We need the conductor that takes 630 A (20 kA for 3 s) out through the resin floor of an SF6 switch housing; 4,500 a year. Take its inner end face as datum. A 40 mm wide, 6.35 mm thick copper contact lies on that face, held by an M12 x 30 bolt over a 3 mm conical washer of 29 mm diameter. The outer face, 65 mm below, takes a cable lug with a 13 mm hole, also on M12. Both joints are tightened to 60 N m. Resin is cast round the piece from 1 to 63 mm below the datum. The gas inside is at 0.45 bar and must not leak along the metal or through it for the life of the switch. Indoors, -25 to 40 °C.

Two flat faces, a thread in each and a gas-tight middle point to a turned bar. I choose 31.75 mm copper, a stock size. It is a little wider than the 29 mm washer, so the clamped area is backed by metal. It is narrowest where the drilled holes just reach into the groove round its middle: 573 - 83 = 490 mm², which carries 630 A at 1.3 A/mm².

The bolt reaches 30 - 9.35 = 20.65 mm into the piece, so the threads are 23.5 mm deep in 27 mm holes. Both holes are blind, and their drill points leave nearly 5 mm of solid copper between them as the gas barrier.

A groove 12 mm wide and 27 mm in diameter at mid-length lets the resin grip the piece and lengthens the leak path. The groove is round, so only the bond resists turning: 60 N m over about 5,000 mm² at 15.9 mm radius is 0.75 MPa. The piece is silvered for the two joints.

The model, in OpenSCAD:

```openscad
// Lower terminal, drawn upside down: the inner face is at z = 0, the outer face at the top.

$fn = 96;

THREAD = 12;
TAP_DRILL = 10.3;
TAPPED = [23.5, 27];  // depth of thread and of drill
TERMINAL_D = 31.75;
LOWER_L = 65;
TERMINAL_GROOVE = [27, 12];  // diameter and length
CHAMFERS = [0.5, 1];  // at the inner and the outer end
eps = 0.01;

// The groove anchors a terminal in the resin and seals it against the gas.
module terminal(length) {
    r = TERMINAL_D / 2;
    groove_r = TERMINAL_GROOVE[0] / 2;
    land = (length - TERMINAL_GROOVE[1]) / 2;

    rotate_extrude()
        polygon([
            [0, 0],
            [r - CHAMFERS[0], 0],
            [r, CHAMFERS[0]],
            [r, land],
            [groove_r, land],
            [groove_r, length - land],
            [r, length - land],
            [r, length - CHAMFERS[1]],
            [r - CHAMFERS[1], length],
            [0, length]
        ]);
}

// A tapped hole along the axis, up from z = 0, with the point of its drill.
module tapped() {
    rotate_extrude()
        polygon([
            [0, -eps],
            [THREAD / 2, -eps],
            [THREAD / 2, TAPPED[0]],
            [TAP_DRILL / 2, TAPPED[0]],
            [TAP_DRILL / 2, TAPPED[1]],
            [0, TAPPED[1] + 0.3 * TAP_DRILL]
        ]);
}

difference() {
    terminal(LOWER_L);
    tapped();
    translate([0, 0, LOWER_L])
        rotate([180, 0, 0])
            tapped();
}
```
